- Datum: centre of the underside, z up.
- Job: passes a piston rod's force to two toggle links in an air gripper, over a 12.7 mm stroke.
- Rod: 4.95 mm, from below at y 1, with a 2.5 x 10 mm pin fixed in it along x at z 2.7.
- Links: 6 mm thick with 6 mm round ends, on 3.49 mm pins at x ±8.7, z 4.6. These pins stay still in the crosshead.
- Guide: a 12.04 mm slot with a groove in each wall, 4 mm wide, 14.7 mm across both. At the closed stop, the grooves' floors curve inward below z 3.25, on a 4 mm radius.
- Closed stop: a 9 mm bronze flange round the rod.
- Open stop: a screw's 3.2 mm flat point at the centre, from above, 251 N. Nothing may stand above z 7.9.
- Jam: 2.3 kN sideways from one link.
- Greased; 500 a year.

A sideways 2.3 kN would bend a 5 mm rod, so the grooves must take it. Two lugs, 3.945 mm wide and 6 mm high, stand evenly about the link pins' height. The push therefore does not tip the crosshead. They bear on about 13 mm², at 180 MPa, its hardest-worked faces.

The rod sits loosely in a 5.05 mm socket, and its pin turns in a 2.52 mm hole. That freedom lets the lugs follow the grooves without straining the rod. The socket is blind, which leaves a closed face above it for the stop screw, in a shallow 7 mm pocket.

Each end is a 6.2 mm fork with 3.47 mm holes that grip the link pins. Phosphor bronze suits the sliding lugs. The piece is milled from bar, with both link-pin holes reamed in one set-up and all four lug flanks finished in another.

CAD program (CadQuery, mm):

```python
"""Crosshead."""

import cadquery as cq

BODY_W = 39
BODY_D = 28
LEAD_IN = 0.3
GUIDE_W = 4
BORE_Y = 1  # the rod's axis
FORK_HOLE = 3.47
FORK_W = 6.2
EAR_X, EAR_Z, EAR_R = 8.7, 4.6, 3
CROSS_W, HUB_L, HUB_W, CROSS_FILLET = 11.8, 9.1, 9.6, 1.8
LUG_PLAY, LUG_Y, LUG_LEAD = 0.055, 7.2, 0.9  # 0.03 of that play is left once the grooves are coated
SADDLE_D, SADDLE_Z = 7, 6.8  # a closed flat face for the stop screw's point
SOCKET_D, SOCKET_DEPTH = 5.05, 5.3  # blind, for the rod
ROD_PIN_Z = 2.7
ROD_PIN_D = 2.5
ROD_PIN_PLAY = 0.02
ROD_PIN_SINK = 4  # the lead-in of its hole runs out in the fork's round root
BOTTOM = (True, True, False)


def crosshead_blank(height):
    """A bar with two square guide lugs and a fork at each end."""
    length = 2 * (EAR_X + EAR_R)
    fork = cq.Workplane("XY").box(length, FORK_W, height, centered=BOTTOM).edges("|Z").fillet(CROSS_FILLET)
    fork_x = (HUB_L + length) / 2
    return (
        cq.Workplane("XY")
        .box(length, CROSS_W, height, centered=BOTTOM)
        .union(cq.Workplane("XY").box(GUIDE_W - LUG_PLAY, 2 * LUG_Y, height, centered=BOTTOM))
        .cut(fork.translate((fork_x, 0, 0)))
        .cut(fork.translate((-fork_x, 0, 0)))
    )


low, height = EAR_Z - EAR_R, EAR_Z + EAR_R

# Round ears, and the hub that lands on the bush's flange
front = (
    cq.Workplane("XZ")
    .center(0, EAR_Z)
    .slot2D(2 * (EAR_X + EAR_R), 2 * EAR_R)
    .extrude(BODY_D / 2, both=True)
    .union(cq.Workplane("XY").box(HUB_L, BODY_D, EAR_Z, centered=BOTTOM))
)

# The lugs stand evenly about the link pins' height, and lead with a chamfer
side = (
    cq.Workplane("YZ")
    .polyline([(0, 0), (HUB_W / 2, 0), (HUB_W / 2, low), (LUG_Y - LUG_LEAD, low), (LUG_Y, low + LUG_LEAD), (LUG_Y, height), (0, height)])
    .mirrorY()
    .extrude(BODY_W / 2, both=True)
)

saddle = cq.Workplane("XY", origin=(0, 0, SADDLE_Z)).circle(SADDLE_D / 2).extrude(height)
cross = crosshead_blank(height).intersect(front).intersect(side).cut(saddle)

socket_face = cq.Workplane(cq.Plane(origin=(0, BORE_Y, 0), xDir=(1, 0, 0), normal=(0, 0, -1)))
cross = cross.copyWorkplane(socket_face).cskHole(SOCKET_D, SOCKET_D + 2 * LEAD_IN, 90, depth=SOCKET_DEPTH)

pin_x = (HUB_L + ROD_PIN_SINK - ROD_PIN_D) / 2 - LEAD_IN
pin_face = cq.Workplane("YZ", origin=(pin_x, BORE_Y, ROD_PIN_Z))
cross = (
    cross.cut(pin_face.circle(ROD_PIN_SINK / 2).extrude(HUB_L))
    .copyWorkplane(pin_face)
    .cskHole(ROD_PIN_D + ROD_PIN_PLAY, ROD_PIN_SINK, 90)
)

cross = (
    cross.copyWorkplane(cq.Workplane("XZ", origin=(0, -CROSS_W / 2, 0)))
    .pushPoints([(EAR_X, EAR_Z), (-EAR_X, EAR_Z)])
    .cskHole(FORK_HOLE, FORK_HOLE + 2 * LEAD_IN, 90)
)

result = cross
```
